This is the axle of a wrist-driven hand prosthesis. The nylon hand swings 60° on it, beside a forearm arch that must hold it rigidly.

Measure from the outer, PTFE-lined face of a 0.5 mm thrust washer of 11 mm bore glued to the hand, toward the arch.
1. Washer, hand and a flanged PTFE-lined bush of 10 mm bore make a stack 9.35 mm thick. It must always turn freely, though the nylon swells when damp and the glue line varies.
2. Behind the stack comes a loose steel plate, 1.2 mm thick with an 8.2 mm hole, then an M8 nut fixed in the arch. The nut's far end, 9.45 mm past the plate's near face, looks at the skin; nothing may stand out there.
3. On the outside is a recess 16.5 mm across and 1.9 mm deep, down to the washer. It is covered by a cap with a central peg 4.8 mm across and 2 mm long, which is glued to the screw's head and must clear the turning hand.
4. The drive pulls 200 N, 43 mm to one side of the pivot.
5. Sweat and rain; 400 a year.

The hand must turn while the arch is clamped, so this is a shoulder screw. Its journal is 9.55 mm long against a 9.35 mm stack, which leaves 0.2 mm for swelling and glue. The shoulder pulls up hard on the steel plate instead of on the hand.

The side pull tilts the joint with 200 N × 43 mm = 8.6 N m. The 16 mm head takes its share on the washer, at roughly 540 N near the edge. Tightened with 8 N m, the M8 thread clamps with about 8 / (0.2 × 0.008) = 5,000 N, so the shoulder stays seated.

I turn it from 420 stainless and harden it to 38 HRC. The 9.92 mm journal and the head's running face are then ground, because the PTFE linings run on them. A 0.5 mm fillet under the head and a round thread relief ease the two corners.

The head is 2 mm thick, so it stands at least 0.1 mm out of the recess and keeps the cap off the hand. Its 5 mm hexagon is broached into a deeper drilled hole that takes the chips, and it also receives the cap's peg. The thread ends 0.3 mm short of the skin side.

The part in FreeCAD (millimetres):

```python
"""Wrist screw. The wrist's axle: a shoulder screw, tightened on the thrust plate with 8 N m.

z = 0 is the head's running face, which looks at the washer across the running gap; z points toward the arch.
EAR_TOP (the hand's face under the bush's flange) and EYE_TOP (the nut's far end) count from the cap's outer face.
"""

import math

import FreeCAD as App
import Part
from FreeCAD import Vector

DRILL_POINT = 0.3  # its length, in diameters
CAP_T = 1
EAR_TOP = 11.5
EYE_TOP = 22
PIVOT_D = 10
PIVOT_PLAY = 0.08
PIVOT_HEAD_D = 16
PIVOT_HEAD_T = 2
PIVOT_FILLET = 0.5
PIVOT_FLANGE_T = 1
END_PLAY = 0.05
M8 = 8
PIVOT_NECK = 6.4
PIVOT_RELIEF = 2
PIVOT_KEY = 5
PIVOT_KEY_DEPTH = 3.5
PIVOT_HOLLOW = 7.5
EYE_Z = EAR_TOP + PIVOT_FLANGE_T + END_PLAY


def lines(*points):
    """Straight edges through points (radius, z)."""
    return Part.makePolygon([Vector(r, 0, z) for r, z in points]).Edges


def arc(*points):
    """An arc through three points (radius, z)."""
    return [Part.Arc(*[Vector(r, 0, z) for r, z in points]).toShape()]


def turned(outline):
    """A round piece from the edges of its half section."""
    return Part.Face(Part.Wire(outline)).revolve(Vector(0, 0, 0), Vector(0, 0, 1), 360)


def drill_hole(diameter, depth):
    """Along z from 0, with the drill's point beyond its depth."""
    return turned(lines((0, -0.2), (diameter / 2, -0.2), (diameter / 2, depth), (0, depth + DRILL_POINT * diameter), (0, -0.2)))


PIVOT_SHOULDER, PIVOT_END = (z - CAP_T - PIVOT_HEAD_T for z in (EYE_Z, EYE_TOP - 0.3))

shank_r = (PIVOT_D - PIVOT_PLAY) / 2
fillet_mid = PIVOT_FILLET * (1 - math.sqrt(0.5))
fillet_start = (shank_r + PIVOT_FILLET, 0)
fillet_end = (shank_r, PIVOT_FILLET)

# the thread's round relief
relief_r = PIVOT_RELIEF / 2
relief_z = PIVOT_SHOULDER + relief_r
relief_h = math.sqrt(relief_r ** 2 - (PIVOT_NECK / 2 + relief_r - M8 / 2) ** 2)
relief_start = (M8 / 2, relief_z - relief_h)
relief_end = (M8 / 2, relief_z + relief_h)

PIVOT_OUTLINE = (
    lines((0, -PIVOT_HEAD_T), (PIVOT_HEAD_D / 2, -PIVOT_HEAD_T), (PIVOT_HEAD_D / 2, 0), fillet_start)
    + arc(fillet_start, (shank_r + fillet_mid, fillet_mid), fillet_end)
    + lines(fillet_end, (shank_r, PIVOT_SHOULDER - 0.4), (PIVOT_D / 2 - 0.15, PIVOT_SHOULDER), (M8 / 2, PIVOT_SHOULDER), relief_start)
    + arc(relief_start, (PIVOT_NECK / 2, relief_z), relief_end)
    + lines(relief_end, (M8 / 2, PIVOT_END - 0.8), (PIVOT_NECK / 2, PIVOT_END), (0, PIVOT_END), (0, -PIVOT_HEAD_T))
)

screw = turned(PIVOT_OUTLINE)
screw = screw.cut(drill_hole(PIVOT_KEY + 0.1, PIVOT_HOLLOW).translated(Vector(0, 0, -PIVOT_HEAD_T)))

key_r = PIVOT_KEY / 2 / math.cos(math.radians(30))  # to a corner
corners = [Vector(key_r * math.cos(math.radians(60 * i)), key_r * math.sin(math.radians(60 * i)), -PIVOT_HEAD_T) for i in range(6)]
key = Part.Face(Part.makePolygon(corners + corners[:1])).extrude(Vector(0, 0, PIVOT_KEY_DEPTH))
screw = screw.cut(key)

result = screw
Part.show(result)
```
